Inside the swivel of a sliding door's roller unit, a bronze bush 12.4 mm long with a 10 mm bore needs something to turn on. The part stands between the two legs of a folded steel carriage, usually 13 mm apart and seldom less than 12.65 mm, and a pin with a 5.9 mm shank passes through it and pulls the legs tight against its ends. It must never let the legs grip the bush. The carriage tilts it in the bush with 10,500 Nmm, in slow swings on one filling of grease, with grit and salt near. 50,000 are made each year.

Length comes first. At 12.6 mm the spacer enters nearly every carriage and is still 0.2 mm longer than the bush, so the pin can pull the legs hard against it while the bush stays free.

It is 9.9 mm across, for 0.1 mm of play in the bush. The tilt presses its ends into the bronze at about 44 MPa, and grit will bed in the softer bush, so the surface has to be hard. C10C steel is cold extruded as a cup and pierced to 6 mm. It is then case hardened, ground round and to length, and zinc plated. The wall of nearly 2 mm keeps a soft core behind the case.

A groove 3 mm wide and 0.25 mm deep round the middle, turned before hardening, stores grease where the tilt presses least. Small chamfers of 0.2 mm ease it into the bush.

The part in FreeCAD (millimetres):

```python
"""Pivot spacer."""

import FreeCAD as App
import Part
from FreeCAD import Vector

LEAD_IN = 0.4
GAP = 13  # between the carriage's legs as folded, before the pin closes them
PIVOT_BORE = 10
PIVOT_PLAY = 0.1
PIVOT_HOLE = 6
SPACER_ROOM = 0.4  # lets it into nearly every plated carriage
SPACER_L = GAP - SPACER_ROOM
GREASE_W, GREASE_DEPTH = 3, 0.25  # groove round the spacer

journal = PIVOT_BORE - PIVOT_PLAY
groove_base = Vector(0, 0, -GREASE_W / 2)
groove = Part.makeCylinder(journal / 2 + GREASE_DEPTH, GREASE_W, groove_base).cut(
    Part.makeCylinder(journal / 2 - GREASE_DEPTH, GREASE_W, groove_base)
)

spacer_base = Vector(0, 0, -SPACER_L / 2)
spacer = Part.makeCylinder(journal / 2, SPACER_L, spacer_base)
rims = [e for e in spacer.Edges if isinstance(e.Curve, Part.Circle)]
spacer = spacer.makeChamfer(LEAD_IN / 2, rims)
spacer = spacer.cut(groove)
spacer = spacer.cut(Part.makeCylinder(PIVOT_HOLE / 2, SPACER_L, spacer_base))

result = spacer
Part.show(result)
```
